A laser distance sensor under a vehicle's crossbar must point straight down a 20 m channel. Its carrier has to allow fine aiming after assembly, and then hold that aim.

Datum: centreline x = 0, y from the line of two studs toward the vehicle's middle.

- Crossbar: flat underside, 12 mm above this part. At the centre two slots, 33 mm wide, leave a 10 mm web between them at y = 6 to 16.
- Two M5 studs hang from it at (±85, 0).
- A 12 mm mounting block lies between at the centre and bears on that web alone, so it can rock; M4 screws come down through it at (±7, 25), from a clamp plate and a plastic saddle over the web.
- Sensor: 88 g, hung below, with M4 threads in its top at (24, 4) and (35, 32).
- Room: x = ±100, y = -15 to 47.
- Vibration from steel rails.
- One for each vehicle, 150 a year.

I aim it by pulling and pushing against the crossbar. Nuts on the two studs hold the front of the plate through 5.5 mm holes. Two M5 threads at (±79, 38) take jack screws that press up on the crossbar. The central block rocks on the crossbar's web, and its screws, behind the web, pull the plate up against the jacks. I ease the stud nuts before I turn the jacks, and draw them up lightly last. An eighth of a turn moves a screw 0.1 mm. With its rear below level, the plate turns about the web's front edge, 32 mm from the jacks: that tilts it about 0.18 degrees and shifts the spot about 63 mm at 20 m. With its rear above level, it turns about the web's rear edge, 22 mm from them: about 0.26 degrees and 91 mm. But nothing holds it there yet: the block's screws find their hold on the web, no farther back than that edge, and the weight behind it and the nuts under the plate turn the rear down again. So each stud also needs a nut above the plate, which I turn down to press the front down and the rear up against the jacks, before I draw up the lower ones.

The wide stance, 186 mm overall, also steadies the plate sideways. Two M4 threads at (±7, 25) take the screws of the central block, and two 4.5 mm holes let the sensor's screws through from above.

The plate is 6 mm 6061 aluminium: light, stiff enough for 88 g, and thick enough for more than seven turns of M5 thread. It is laser-cut, and all holes are drilled in one jig, so that they match the studs.

The part in FreeCAD (millimetres):

```python
"""Laser plate."""

import FreeCAD as App
import Part
from FreeCAD import Vector

CLEAR = {3: 3.4, 4: 4.5, 5: 5.5, 6: 6.6, 8: 9}
PIVOT_SCREWS = [(-7, 25), (7, 25)]
LASER_PLATE, LASER_PLATE_Y = (186, 54, 6), 19
LASER_STUDS, LASER_JACKS, LASER_SCREWS = [(-85, 0), (85, 0)], [(-79, 38), (79, 38)], [(24, 4), (35, 32)]


def drill(part, points, d):
    """Holes along z through the part that is being built."""
    height = LASER_PLATE[2] + 2
    return part.cut([Part.makeCylinder(d / 2, height, Vector(x, y, -1)) for x, y in points])


length, width, thickness = LASER_PLATE
plate = Part.makeBox(length, width, thickness, Vector(-length / 2, LASER_PLATE_Y - width / 2, 0))
plate = plate.makeFillet(3, [e for e in plate.Edges if abs(e.BoundBox.ZLength - thickness) < 0.01])
plate = drill(plate, LASER_STUDS, CLEAR[5])
plate = drill(plate, LASER_JACKS, 5)
plate = drill(plate, LASER_SCREWS, CLEAR[4])
plate = drill(plate, PIVOT_SCREWS, 4)

result = plate
Part.show(result)
```
